A robot's spot welding gun is built between two parallel plates 120 mm apart; this is the one on the robot's side. Positions are (across, up) from the tool axis, in mm. A bracket's M10 screws arrive from behind at (±87, ±70), reaching 14 past the joint, with 12 mm pins at (68, 86) and (−68, −86). The lever's 30 mm pivot is at (175, −290), and the cylinder's trunnion bush, 25 outside, at (−50, 226). M10 screws hold the transformer at (−113, −30), (−113, 140) and (0, 140), and spacer posts at (337, −66) and (337, −10). The live electrode holder needs 24 mm insulating bushes at (−92, −175) and (−20, −175), and 14 mm sleeves at (−92 and −20, −210 and −140). M10 screws at (127, 20 and 90) hold a hose plate, M6 at (−56, −211 and −139) a water manifold. Peak loads are 3 kN at the cylinder, 6 at the pivot and 26 at each of the holder's two bushes, from the force at the electrode tips 587 below them. 400 a year.

Cylinder and pivot pull within the plate's own plane, where even a thin sheet is strong. The tongue that holds the cylinder is 74 mm wide; 3 kN acting 45 mm above its root gives about 9 MPa. The pivot hole sees 6,000/(30 × 16) = 12.5 MPa. The holder's bushes press hardest: 6.3 kN at the tips, 587 mm below, is held by two bushes 72 mm apart in each of two plates, so each takes 6.3 × 587/72/2 = 26 kN. That is 26,000/(24 × 16) = 68 MPa on the hole, a quarter of the yield strength of aluminium 6061-T6.

Thread length sets the 16 mm instead. The bracket's M10 screws bite 14 mm into the plate, 1.4 times their diameter, which aluminium needs and steel would not. Aluminium also spares payload.

The outline runs from one fixing to the next and leaves out what nothing uses, so arms reach up to the cylinder, down to the pivot and sideways to the posts. It is laser-cut. A laser's edge is too rough and tapered for fits, so pivot, bush and pin holes are reamed.

Holes for the electrode holder are oversized to 24 and 14 mm for its insulation. Further threads take a hose plate and a water manifold.

CAD program (CadQuery, mm):

```python
"""Rear gun plate."""

import cadquery as cq

CLEAR = {10: 11}


def grid(us, vs):
    return [(u, v) for u in us for v in vs]


GUN_MID = 190
GUN_HALF = 60
GUN_PLATE_T = 16
GUN_REAR = GUN_MID - GUN_HALF - GUN_PLATE_T
GUN_PIVOT = (175, -290)
GUN_PIVOT_D = 30
ACTUATOR_PIVOT = (-50, 226)
# y, z and corner radius
GUN_PLATE = [(-142, 172, 8), (-92, 180, 10), (-88, 262, 25), (-14, 262, 25), (-8, 182, 20), (56, 131, 20), (143, 118, 12), (160, -23, 16), (306, -32, 12), (314, 12, 12), (356, 12, 16), (356, -88, 16),
             (124, -75, 16), (58, -195, 30), (108, -256, 20), (218, -246, 35), (218, -332, 35), (135, -332, 30), (-14, -252, 30), (-116, -228, 12)]
BRACKET_BOLTS = grid((-87, 87), (-70, 70))      # the gun comes off whole by these
BRACKET_DOWELS = [(68, 86), (-68, -86)]      # and goes back to the same place by these
TRANSFORMER_HOLES = [(-113, -30), (-113, 140), (0, 140)]
HOLDER_HOLES, POST_HOLES = grid((-92, -20), (-210, -140)), grid((337,), (-66, -10))
HOLDER_DOWELS = grid((-92, -20), (-175,))      # they carry the weld force's moment into both plates
DOWEL_BUSH_D = 24
INSULATOR_D = 14
GUN_BUSH_D = 25      # for the cylinder's trunnions and the rod pin; the mandrel that presses it in sizes it
GUN_HOSE_BOLTS = grid((127,), (20, 90))
MANIFOLD_BOLTS = grid((-56,), (-175 - 36, -175 + 36))

# points and diameter, all through the plate
HOLES = [
    (TRANSFORMER_HOLES + POST_HOLES, CLEAR[10]),
    (HOLDER_HOLES, INSULATOR_D),
    ([GUN_PIVOT], GUN_PIVOT_D),
    ([ACTUATOR_PIVOT], GUN_BUSH_D),
    (HOLDER_DOWELS, DOWEL_BUSH_D),
    (BRACKET_BOLTS, 10),
    (BRACKET_DOWELS, 12),
    (MANIFOLD_BOLTS, 6),
    (GUN_HOSE_BOLTS, 10),
]

rear = cq.Workplane("YZ", origin=(GUN_REAR, 0, 0))

plate = rear.polyline([(y, z) for y, z, _ in GUN_PLATE]).close().extrude(GUN_PLATE_T)
for y, z, r in GUN_PLATE:
    corner = cq.selectors.NearestToPointSelector((GUN_REAR + GUN_PLATE_T / 2, y, z))
    plate = plate.edges("|X").edges(corner).fillet(r)

for points, d in HOLES:
    plate = plate.cut(rear.pushPoints(points).circle(d / 2).extrude(GUN_PLATE_T))

result = plate
```
